Two feet carry the core and coils of an oil-filled transformer on the floor of its tank. The core is earthed elsewhere, at one point, so a foot must not conduct.

Heights are from the tank floor; distances are to each side of the core's middle plane.

- Yoke above: its stepped underside is 70 mm wide at height 49, 118 wide at 59 and 150 wide at 69.
- Two clamps: flat undersides at height 69, from 123 to 183 mm out, each with a hole for an M12 bolt at 150.
- Two floor pins: 20 mm thick, 45 high, at 215 mm, with weld beads round their roots.
- A shim about 4 mm thick goes underneath last, to suit the welded floor.
- Load: half of about 3 t, or 15 kN.
- Room: 538 mm across the tank and 127 mm between its knees.
- Oil at up to 100 °C.

Yearly need: 400.

A steel foot would join the yoke's sheets to the clamps and the tank, and give the core a second earth. Densified wood insulates and is strong enough: if the yoke alone bears on the foot, the pressure is 15,000/(100 × 150) = 1 MPa. The foot is sawn from plank, notched and drilled.

It is 65 mm high, from the shim to the clamps. Notches 20 and 10 mm deep follow the yoke's two lowest steps, so that yoke and clamps are carried together. They are 74 and 122 mm wide, which leaves 2 mm at each side.

The pin holes are 22 mm, for 1 mm of play all round as the heavy core is lowered blind. Recesses 7 mm deep clear the weld beads. The bolt heads and washers are 10 mm high and sit in 16 mm recesses, clear of the floor.

At 490 x 100 mm the foot has 24 mm to each tank side and 13.5 mm to each knee.

The part in FreeCAD (millimetres):

```python
"""Core foot. The lower cross beam; it drops over two pins on the tank floor, clear of their weld beads.
Z = 0 is its underside, which lies on the shim, 4 mm above the floor."""

import FreeCAD as App
import Part
from FreeCAD import Vector

SKID_H = 80
PAN_T = 6
FLOOR_Z = SKID_H + PAN_T
PACKETS = ((240, 70), (220, 118), (200, 150), (170, 182), (140, 206), (110, 224), (70, 240))  # strip width, stack over it
YOKE_H = PACKETS[0][0]
WINDOW_H = 760
CORE_Z = 135
YOKE_PITCH = WINDOW_H + YOKE_H
CORE_MID = CORE_Z + YOKE_H + WINDOW_H / 2
CLAMP_H = 160
CLAMP_OUT = 20
FLANGE_Y = 150
CLAMP_PITCH = YOKE_PITCH + 2 * CLAMP_OUT
LOW_CLAMP_Z = CORE_MID - CLAMP_PITCH / 2
FOOT_L = 490
FOOT_W = 100
PIN_Y = 215
PIN_BEAD = 7
SHIM_T = 4
FOOT_Z = FLOOR_Z + SHIM_T
FOOT_H = LOW_CLAMP_Z - CLAMP_H / 2 - FOOT_Z
BEAM_HOLE = 13.5
BEAM_SINK_D = 34
BEAM_SINK = 16
PIN_HOLE = 22


def row(count, pitch):
    """Evenly spaced places about zero."""
    return [(k - (count - 1) / 2) * pitch for k in range(count)]


def beam_steps(gap):
    """Width and depth of the notches for the packets that stand beyond the clamps, or within a gap of them."""
    steps = [(stack + 4 + 4 * gap, (width - CLAMP_H) / 2 - CLAMP_OUT + gap) for width, stack in PACKETS]
    return [(across, depth) for across, depth in steps if depth > 0]


def cross_beam(width, y0, y1, gap=0):
    """Crosses a yoke with its stepped notch, and is bolted to both clamps."""
    part = Part.makeBox(width, y1 - y0, FOOT_H, Vector(-width / 2, y0, 0))
    for across, depth in beam_steps(gap):
        part = part.cut(Part.makeBox(width, across, depth, Vector(-width / 2, -across / 2, FOOT_H - depth)))
    for y in row(2, 2 * FLANGE_Y):
        part = part.cut(Part.makeCylinder(BEAM_HOLE / 2, FOOT_H, Vector(0, y, 0)))
        part = part.cut(Part.makeCylinder(BEAM_SINK_D / 2, BEAM_SINK, Vector(0, y, 0)))
    return part


part = cross_beam(FOOT_W, *row(2, FOOT_L))
for y in row(2, 2 * PIN_Y):
    part = part.cut(Part.makeCylinder(PIN_HOLE / 2, FOOT_H, Vector(0, y, 0)))
    part = part.cut(Part.makeCylinder(BEAM_SINK_D / 2, PIN_BEAD, Vector(0, y, 0)))

result = part.removeSplitter()
Part.show(result)
```
